- Drives a belt conveyor's drum from a toothed pulley. One per robot, 100 a year.
- Measured along the axis from the ball bearing's inner side, outward positive.
- Drum hub: aluminium, 20.00 bore from −20 to a floor at −46, pressed.
- Bearing 6002 (15 x 32 x 9) from 0 to 9, pressed on. Its block has a 24 opening and ends at 15.
- Pulley: 12 bore, 22 long, starting at 16, with an M5 set screw at 20. It must come off by hand.
- The toothed belt runs at 31, on a pitch radius of 23.9.
- Torque 3.9 N m, 6 at peak, in both directions. Covered, dry.

Three diameters step down outward, so bearing and pulley go on from the same end: 20.05 for the press fit in the hub, 15.01 for the bearing and 11.98 for the pulley. They are turned in one chucking, which keeps drum, bearing and pulley on one axis. The overall length is 84.

The shoulder at 0 locates the bearing. The journal runs on to 16, through the block's opening, and its end stops the pulley 1 clear of the block. A flat 1 deep under the set screw keeps the pulley from turning, and a burr there can't jam it.

At 6 N m the belt pulls 6/0.0239 = 251 N, 15 outside the step. On a section taken as 11 round, to allow for the flat, bending is 29 MPa and torsion 23 MPa. Even if the belt's pretension doubles the bending, C45 has ample margin there with constant reversing. It is blackened against rust.

The part in CadQuery (millimetres):

```python
"""Drive axle."""

import cadquery as cq

DECK_IN = 294
DRUM_L = 556
SIDE_T = 4
SIDE_OUT = DECK_IN + SIDE_T
HUB_SEAT = 26
STUB_D = 20
PULLEY_SEAT = 12
PULLEY_FLAT = 5
STUB_TIGHT = 0.05
JOURNAL_TIGHT = 0.01
PULLEY_PLAY = 0.02
DRUM_BEARING = (15, 32, 9)                                 # 6002
PULLEY_X, PULLEY_HUB, PULLEY_FACE, PULLEY_FLANGE = 314, 8, 11, 1.5
LEAD_IN = 0.5


def turned(*profile):
    """A solid of revolution about z from (radius, z) points."""
    return cq.Workplane("XZ").polyline(profile).close().revolve(360, (0, 0), (0, 1))


STUB_L = SIDE_OUT - DRUM_L / 2 + HUB_SEAT                  # from the hub's floor to the bearing
PULLEY_L = PULLEY_HUB + PULLEY_FACE + 2 * PULLEY_FLANGE


def stub_profile():
    r, journal, e = (STUB_D + STUB_TIGHT) / 2, (DRUM_BEARING[0] + JOURNAL_TIGHT) / 2, LEAD_IN
    return [(0, -STUB_L), (r - 1, -STUB_L), (r, 1 - STUB_L), (r, 0), (journal, 0)], journal, e


start, journal, e = stub_profile()
step, r = PULLEY_X - SIDE_OUT, (PULLEY_SEAT - PULLEY_PLAY) / 2
axle = turned(*start, (journal, step - e), (journal - e, step), (r, step), (r, step + PULLEY_L - e), (r - e, step + PULLEY_L), (0, step + PULLEY_L))

# flat for the set screw
flat = (
    cq.Workplane("XY", origin=(PULLEY_FLAT, 0, step + 0.5))
    .box(PULLEY_SEAT, PULLEY_SEAT, PULLEY_L, centered=(False, True, False))
)

result = axle.cut(flat)
```
